This part hangs a motorised camera head under the arm of a studio crane. Below it is the head's gearbox output: a 70 mm round face with six M5 threads, 12 mm deep, on a 54 mm circle. It stands 5 mm proud of the head's housing, which is wider than this part and turns under it. Above it, the arm has a 90.04 mm recess, 3 mm deep, and six M6 screws on a 78 mm circle, which reach 14.5 mm beyond the recess floor. A cable sleeve of 18 mm outside diameter rises through the centre and is held here. As the camera tilts to look down, its upper rear corner swings up beside the gearbox to 25.5 mm above the output face and must clear the arm's underside by at least 5 mm. The part carries 27 kg and a peak panning torque of 105 N m. Build 60 a year.

The camera's swing sets the height. The mount holds the arm's underside 32 mm above the output face, which leaves 6.5 mm over the camera's corner at the top of its swing. With 3 mm of skirt below and 3 mm of spigot above, it is 38 mm tall.

Both ends locate on diameters: a 70.04 mm recess over the gearbox output and an 89.92 mm spigot in the arm. It is turned from 6061 to keep the two in line, then drilled and tapped.

A 66 mm pocket, 20 mm deep, brings the lower screws down to a 15 mm web, so M5 × 25 screws reach 10 mm into the gearbox. At 5 kN each they hold 6 × 5000 × 0.15 × 0.027 = 122 N m by friction, against 105 N m.

The ring round the pocket is 12 mm thick and takes the M6 threads, 16.5 mm deep, with 3 mm of metal on either side. An 18.06 mm hole in the web leaves a film's gap to bond the cable sleeve.

The part in OpenSCAD (millimetres):

```openscad
// Head mount. z = 0 lies on the pan reducer's output.

$fn = 96;

PILOT = 3;
MOUNT_D = 90;
MOUNT_H = 38;
MOUNT_CIRCLE = 78;
MOUNT_RECESS = 20;
SMALL_OUTPUT_D = 70;  // size 20 hollow strain wave unit
SMALL_OUTPUT_CIRCLE = 54;
CABLE_SLEEVE_D = 18;
PITCH = 1;  // M6
CLEARANCE = 5.5;  // M5
top = MOUNT_H - PILOT;
eps = 0.01;

function unit(v) = v / norm(v);

// A bolt circle; it straddles the x axis.
module ring(count, circle) {
    for (k = [0 : count - 1])
        rotate([0, 0, 180 / count + k * 360 / count])
            translate([circle / 2, 0, 0])
                children();
}

// A plain hole, down from z = 0.
module hole(d, depth) {
    translate([0, 0, -depth])
        cylinder(d = d, h = depth + eps);
}

// Blind threads, drilled three pitches deeper.
module tapped(m, depth) {
    hole(m, depth);
    hole(m - PITCH, depth + 3 * PITCH);
}

// The half section of a turned piece from [diameter, z] corners; a third number chamfers that corner.
module section(points) {
    n = len(points);
    spots = [for (p = points) [p[0] / 2, p[1]]];
    polygon([
        for (k = [0 : n - 1])
            let (spot = spots[k], beside = [spots[(k + n - 1) % n], spots[(k + 1) % n]])
                for (q = len(points[k]) > 2
                        ? [for (other = beside) spot + unit(other - spot) * points[k][2]]
                        : [spot])
                    q
    ]);
}

difference() {
    rotate_extrude($fn = 240)
        section([
            [SMALL_OUTPUT_D + 0.04, -PILOT, 0.5],
            [MOUNT_D - 0.08, -PILOT, 1],
            [MOUNT_D - 0.08, top, 0.5],
            [66, top, 0.5],
            [66, top - MOUNT_RECESS],
            [CABLE_SLEEVE_D + 0.06, top - MOUNT_RECESS, 1],
            [CABLE_SLEEVE_D + 0.06, 0, 0.5],
            [SMALL_OUTPUT_D + 0.04, 0]
        ]);

    translate([0, 0, top - MOUNT_RECESS])
        ring(6, SMALL_OUTPUT_CIRCLE)
            hole(CLEARANCE, top - MOUNT_RECESS + eps);

    translate([0, 0, top])
        ring(6, MOUNT_CIRCLE)
            tapped(6, 16.5);
}
```
